- Closes the lower end of a drone's leg and stands on rock, rubble or a workshop floor.
- It fits an aluminium tube, 18 mm outside and 16.8 mm inside, that leans 18° from upright, its top toward the craft. The tube's end is mitred level.
- Datum: where the tube's axis meets that level cut. The floor is 3 mm below it.
- A hard landing pushes up with 60 N.
- The joint is permanent and sees damp and grit.
- 40 pieces a year.

The foot is a small plug at an angle to a flat sole. Sintered PA12 gives that angle without a fixture, and is tough enough for rock. It is printed sole down.

The tube's mitred end rests on the sole, so the 60 N passes straight from nylon to aluminium and the glue only keeps the foot on. The sole is 3 mm thick, as the floor height demands, and 19 mm across, just enough to cover the tube's slanting cut, which is 18.9 mm long. A toe 7 mm wide reaches 13.5 mm outward from the datum.

The plug leans 18° with the tube. It is 16.4 mm in diameter, which leaves 0.2 mm all round for epoxy, and reaches 9 mm up the bore. A 14 mm hollow leaves it a wall of 1.2 mm. The plug's end has a 0.8 mm chamfer to start it in the tube, and the sole's lower edge one of 0.6 mm.

The model, in FreeCAD:

```python
"""Foot."""

import math

import FreeCAD as App
import Part
from FreeCAD import Vector

LEG_D = 18
LEG_LEAN = 18
SOLE_T = 3
SPIGOT_D = 16.4
FOOT_PLUG_L = 9
LEG_BORE = 14
LEAN = App.Placement(Vector(0, 0, 0), App.Rotation(Vector(0, 1, 0), -LEG_LEAN))

# leaning spigot, trimmed flat at the top of the sole
spigot = Part.makeCylinder(SPIGOT_D / 2, FOOT_PLUG_L + 5, Vector(0, 0, -5))
rim = [e for e in spigot.Edges if abs(e.BoundBox.ZMin - FOOT_PLUG_L) < 0.01]
spigot = spigot.makeChamfer(0.8, rim)
spigot = spigot.transformed(LEAN.toMatrix())
spigot = spigot.common(Part.makeBox(40, 40, 20, Vector(-20, -20, 0)))

sole_r = LEG_D / 2 + 0.5
toe_r = 7 / 2
toe_x = 8 + 11 / 2 - toe_r  # centre of the toe's round end
neck_x = math.sqrt(sole_r**2 - toe_r**2)  # where the toe leaves the round sole

a = Vector(neck_x, toe_r, 0)
b = Vector(neck_x, -toe_r, 0)
c = Vector(toe_x, -toe_r, 0)
d = Vector(toe_x, toe_r, 0)
outline = Part.Wire([
    Part.Arc(a, Vector(-sole_r, 0, 0), b).toShape(),
    Part.LineSegment(b, c).toShape(),
    Part.Arc(c, Vector(toe_x + toe_r, 0, 0), d).toShape(),  # toe
    Part.LineSegment(d, a).toShape(),
])
sole = Part.Face(outline).extrude(Vector(0, 0, -SOLE_T))
bottom = [e for e in sole.Edges if abs(e.CenterOfMass.z + SOLE_T) < 0.01]
sole = sole.makeChamfer(0.6, bottom)

foot = spigot.fuse(sole).removeSplitter()

bore = Part.makeCylinder(LEG_BORE / 2, FOOT_PLUG_L, Vector(0, 0, 2))
foot = foot.cut(bore.transformed(LEAN.toMatrix()))

result = foot
Part.show(result)
```
